Background: each track of a radio-controlled mower is driven by a toothed plate. This part joins that plate to the gearmotor and lets an outer bearing share the track's pull.

Measured outward from the shoulder of the gearmotor's shaft:

- Shaft: 20 mm diameter, 40 mm long, with a 6 × 6 × 32 key and an M8 thread in its end.
- Toothed plate: 12.7 mm thick, inner face at 31.65 mm, bore 42.3 mm, four 9 mm holes on a 63 mm circle.
- Bearing: 15 × 35 × 14 mm, on a fixed stub, from 53 to 67 mm. This part holds its outer ring, which turns.
- A fixed plate stands at 70 mm.
- Torque is 40 N m rated and 100 N m peak, in both directions.
- The plate wears and must be replaceable on its own.

Shaft, toothed plate and bearing must share one axis, so I turn the hub from C45 bar with both bores and the plate's seat in one chucking.

The plate centres on the 42 mm barrel and bolts to an 80 mm flange, 10 mm thick, with four tapped M8 holes. A worn plate then comes off without disturbing the key.

The 20 mm bore ends at 40.5 mm, half a millimetre past the shaft. A washer and bolt can therefore pull the hub against the shoulder without bottoming on the shaft. A 30 mm bore beyond gives room for the bolt's head, and the last 14 mm holds the bearing's outer ring in a press fit, with 3.5 mm of wall.

At 100 N m the key carries 10 kN. On 26 mm of straight length and the 2.5 mm by which the key stands out of the shaft, that is 154 MPa, which C45 bears. The keyway is broached, and the zinc is masked from the fits.

CAD program (FreeCAD, mm):

```python
"""Sprocket hub."""

import math

import FreeCAD as App
import Part
from FreeCAD import Vector

SPROCKET_T = 12.7
SIDE_X = 306  # outer face of a side plate
TRACK_X = 390
PRESS = 0.02  # the turning outer rings sit in N7 bores
GEAR_W = 42
SHAFT_D, SHAFT_L = 20, 40  # gearmotor's output, key 6 x 6 to DIN 6885
HUB_X, HUB_L, HUB_D, HUB_FLANGE, HUB_FLANGE_T, HUB_PCD = SIDE_X + GEAR_W + 4, 67, 42, 80, 10, 63
HUB_FACE = TRACK_X - SPROCKET_T / 2 - HUB_X
STUB_RACE = 35
STUB_W = 14
HUB_FLOOR = SHAFT_L + 0.5
HUB_SEAT = (STUB_RACE - PRESS) / 2


def polar(radius, angle, about=(0, 0)):
    return about[0] + radius * math.cos(math.radians(angle)), about[1] + radius * math.sin(math.radians(angle))


def revolved(points):
    """A round piece about z, from its half section (radius, z)."""
    corners = [Vector(r, 0, z) for r, z in points]
    face = Part.Face(Part.makePolygon(corners + corners[:1]))
    return face.revolve(Vector(0, 0, 0), Vector(0, 0, 1), 360)


def keyway(width, reach, length):
    return Part.makeBox(reach, width, length, Vector(0, -width / 2, 0))


HUB_OUTSIDE = [(HUB_D / 2 - 1, 0), (HUB_D / 2, 1), (HUB_D / 2, HUB_FACE - HUB_FLANGE_T), (HUB_FLANGE / 2, HUB_FACE - HUB_FLANGE_T), (HUB_FLANGE / 2, HUB_FACE),
               (HUB_D / 2, HUB_FACE), (HUB_D / 2, HUB_L - 1), (HUB_D / 2 - 1, HUB_L)]
HUB_BORE = [(HUB_SEAT + 0.5, HUB_L), (HUB_SEAT, HUB_L - 0.5), (HUB_SEAT, HUB_L - STUB_W), (15, HUB_L - STUB_W), (15, HUB_FLOOR), (SHAFT_D / 2, HUB_FLOOR),
            (SHAFT_D / 2, 0.5), (SHAFT_D / 2 + 0.5, 0)]
SHAFT_KEYWAY = (6, 12.8)

hub = revolved(HUB_OUTSIDE + HUB_BORE)
hub = hub.cut(keyway(*SHAFT_KEYWAY, HUB_L))
for k in range(4):
    hub = hub.cut(Part.makeCylinder(8 / 2, HUB_FLANGE_T, Vector(*polar(HUB_PCD / 2, 90 * k), HUB_FACE), Vector(0, 0, -1)))  # M8

result = hub.removeSplitter()
Part.show(result)
```
